Where four cable legs leave a QSFP+ plug, they need a sleeve that holds them together and protects them at the shell's edge. Dimensions run rearward (x) from the cage's mouth; the bundle's axis is the centre.

- Legs: 4.2 mm across, two by two at 4.3 mm pitch, taped into a bundle 8.5 mm square with rounded corners.
- The shell ends at x = 18. Its opening is 10.15 wide and 9.8 high.
- Inside the shell, a groove at x = 11.25 to 13.45 widens to 11.45, at the same height.
- The part must not draw out of the shell when the legs are pulled; metal sleeves further in take the main 90 N.
- A pull tab passes 5.65 above the axis.
- Indoors, 0 to 70 °C.
- 50,000 a year.

Moulding the boot on the bundle follows the legs closely and saves threading four of them through a loose sleeve. TPE is soft enough to give where the legs begin to bend.

The body is 9.8 mm square with rounded corners, so 0.65 mm of wall surrounds the 8.5 mm bundle and it fills the shell's opening in height. Its top stays 0.75 mm below the pull tab. It ends at x = 30.5, 12.5 mm beyond the shell, which keeps the legs off the metal edge.

A flange 1.7 mm long and 11 mm wide sits in the groove. It stands out 0.6 mm on each side only, because the groove has no extra height, and it stops the boot from sliding out.

CAD program (CadQuery, mm):

```python
"""QSFP boot."""

import cadquery as cq

LEG_D = 4.2
Q_FLANGE_X = (11.5, 13.2)
Q_FLANGE_W = 11
Q_BOOT, Q_BOOT_END, Q_BUNDLE = 9.8, 30.5, 8.5

boot = (
    cq.Workplane("YZ", origin=(Q_FLANGE_X[0], 0, 0))
    .rect(Q_BOOT, Q_BOOT)
    .extrude(Q_BOOT_END - Q_FLANGE_X[0])
    .edges("|X")
    .fillet((Q_BOOT - Q_BUNDLE + LEG_D) / 2)
)
flange = (
    cq.Workplane("YZ", origin=(Q_FLANGE_X[0], 0, 0))
    .rect(Q_FLANGE_W, Q_BOOT)
    .extrude(Q_FLANGE_X[1] - Q_FLANGE_X[0])
    .edges("|X")
    .fillet(1)
)
# the four legs, taped into a bundle; the tape is left undrawn
bundle = (
    cq.Workplane("YZ")
    .rect(Q_BUNDLE, Q_BUNDLE)
    .extrude(Q_BOOT_END)
    .edges("|X")
    .fillet(LEG_D / 2)
)

result = boot.union(flange).cut(bundle)
```
